On a seabed drilling rig a 12 mm steel shelf carries about 60 kg of valves. Its straight front edge, 290 mm long, needs stiffening, and the hoses that leave the valves need a place for their clips just below it. Measured from the left end of that edge, an 80 mm deep edge plate of the shelf joins at 0. Seven clips need 14 mm holes and five need 10 mm holes, with at least 30 mm between neighbours. The hoses themselves weigh only a few kilograms. Five a year, in seawater.

One upright plate under the edge does both jobs. It is laser-cut from 10 mm S355 and welded to the shelf along its full 290 mm. Being 170 mm deep or more over most of its length, it is far stiffer against sagging than the flat shelf.

The clip holes lie in two rows at a pitch of 32 mm: seven of 14 mm, 85 mm below the top, and five of 10 mm, 135 mm below. The laser cuts them with the outline, so nothing is drilled.

At the left end the plate is 80 mm deep, to meet the neighbouring edge plate. It then drops to 210 mm and rises again to 170 mm at the right.

The model, in CadQuery:

```python
"""Shelf apron."""

import cadquery as cq

WEB_T = 10
UPPER_SHELF, FASCIA_H, APRON_H, APRON_END = ((-1045, -370), (-655, -760)), 80, 190, -365
APRON_ROWS = ((85, 14, 7), (135, 10, 5))  # holes for hose clips: how far down, diameter and number
APRON_PITCH = 32

length = APRON_END - UPPER_SHELF[1][0]
apron = (
    cq.Workplane("XY")
    .polyline([(0, -FASCIA_H), (60, -APRON_H - 20), (length, 20 - APRON_H), (length, 0), (0, 0)])
    .close()
    .extrude(WEB_T)
)
for drop, d, count in APRON_ROWS:
    apron = (
        apron.faces(">Z")
        .workplane(origin=(length / 2 + 20, -drop, WEB_T))
        .rarray(APRON_PITCH, 1, count, 1)
        .hole(d)
    )

result = apron
```
